- Presses on the side of a film roll; two such jaws on a moving plate form a V.
- Datum: the roll's axis and the plate's underside. The roll is 570 mm across and hangs from 15 to 255 mm below the plate.
- An 8 mm rubber pad is glued to the jaw, so its face lies 293 mm from the axis.
- The plate has four 11 mm holes, 307 and 339 mm from the axis, at ±42 mm across.
- A strap, 24 mm high, ties the two jaws together behind, 120 mm below the plate. It is screwed to each jaw 50 mm off centre, on the right of one and the left of the other.
- Push: 3,170 N outward.
- Weight cuts payload.
- The jaw must stay above the roll's underside.
- 1,600 a year.

A round roll touches a flat pad along one upright line, so the jaw needs stiffness there and little elsewhere. I saw blocks of 150 × 60 × 230 mm from 6061 flat bar and mill four pockets into the back. This leaves a 12 mm face, 10 mm outer ribs and a 10 mm rib exactly behind the contact line.

The pockets take out about 2.5 kg, nearly half the block. Where they begin, the push bends the jaw by 3,170 N × 88 mm = 280 N m, or about 11 MPa.

The top 34 mm stays solid for four M10 threads, 24 mm deep. A 24 mm band stays solid at the strap's height. It has an M8 thread on both sides although each jaw uses one, so a single piece fits left and right.

The jaw ends 25 mm above the roll's underside and cannot strike the layer below. It is anodised.

The model, in build123d:

```python
"""Jaw."""

import math
from collections import namedtuple
from types import SimpleNamespace as Sizes
from build123d import *

PITCH = {3: 0.5, 4: 0.7, 5: 0.8, 6: 1, 8: 1.25, 10: 1.5, 12: 1.75, 16: 2, 20: 2.5, 24: 3}
ROLL_D = 570
ADAPTER_H = 35
PLATE_T = 20
BEAM_H = 120
BEAM_TOP = -ADAPTER_H - PLATE_T
BEAM_BOTTOM = BEAM_TOP - BEAM_H
RAIL = Sizes(start=100, length=560, width=23, height=22, pitch=60, seat=13, top=40, block=(84, 48), holes=35, at=(185, 385))  # profile rail 25
SLIDE_T = 20
SLIDE_TOP = BEAM_BOTTOM - RAIL.top
JAW_W = 150
JAW_T = 60
JAW_H = 230
JAW_RIB = 10
JAW_FACE = 12
PAD_T = 8
TIE_Z = -355
TIE_W = 24
TIE_HOLE = 50


def outline(points, plane=Plane.XY):
    """A polygon; a third number rounds that corner."""
    with BuildSketch(plane) as sketch:
        area = sum(a[0] * b[1] - a[1] * b[0] for a, b in zip(points, [*points[1:], points[0]]))
        Polygon(*[p[:2] for p in points[::1 if area > 0 else -1]], align=None)
        for x, y, *radius in points:
            if radius:
                fillet(sketch.vertices().sort_by_distance((x, y, 0))[0], radius[0])
    return sketch.sketch


def oblong(x0, x1, y0, y1, radius=0):
    return [(x, y, radius) if radius else (x, y) for x, y in ((x0, y0), (x1, y0), (x1, y1), (x0, y1))]


def prism(points, z0, z1, plane=Plane.XY, mode=Mode.ADD, taper=0):
    return extrude(outline(points, plane.offset(z0)), abs(z1 - z0), dir=plane.z_dir * math.copysign(1, z1 - z0), taper=taper, mode=mode)


def forward(x=0, y=0, z=0):
    return Plane((x, y, z), x_dir=(0, 1, 0), z_dir=(1, 0, 0))


Holes = namedtuple("Holes", "plane spots d depth m thread pitch", defaults=(0, 0, 0))


def tapped(plane, spots, m, thread, pitch=0, depth=0):
    pitch = pitch or PITCH[m]
    return Holes(plane, spots, round(m - pitch + 0.01, 1), depth or thread + 2 * pitch, m, thread, pitch)


def drill(*sets):
    for holes in sets:
        for d, depth in ((holes.d, holes.depth), (holes.m, holes.thread)):
            if d:
                with BuildSketch(holes.plane.offset(2 if holes.m else 0)) as mouths:
                    with Locations(*holes.spots):
                        Circle(d / 2)
                extrude(mouths.sketch, -depth - (2 if holes.m else 0), mode=Mode.SUBTRACT)


JAW_X = ROLL_D / 2 + PAD_T
JAW_TOP_SPOTS = [(JAW_X + x, y) for x in (14, JAW_T - 14) for y in (-42, 42)]
JAW_BACK, JAW_TIE_Z = forward(JAW_X + JAW_T), TIE_Z - SLIDE_TOP + SLIDE_T
JAW_POCKETS = [oblong(y0, y1, z0, z1, 11) for y0, y1 in ((JAW_RIB - JAW_W / 2, -JAW_RIB / 2), (JAW_RIB / 2, JAW_W / 2 - JAW_RIB))
               for z0, z1 in ((JAW_RIB - JAW_H, JAW_TIE_Z - TIE_W / 2), (JAW_TIE_Z + TIE_W / 2, -34))]
JAW_HOLES = [tapped(JAW_BACK, [(y, JAW_TIE_Z) for y in (-TIE_HOLE, TIE_HOLE)], 8, 18), tapped(Plane.XY, JAW_TOP_SPOTS, 10, 24)]

with BuildPart() as jaw:
    prism(oblong(JAW_X, JAW_X + JAW_T, -JAW_W / 2, JAW_W / 2), -JAW_H, 0)
    for pocket in JAW_POCKETS:
        prism(pocket, 0, JAW_FACE - JAW_T, JAW_BACK, Mode.SUBTRACT)
    drill(*JAW_HOLES)

result = jaw.part
```
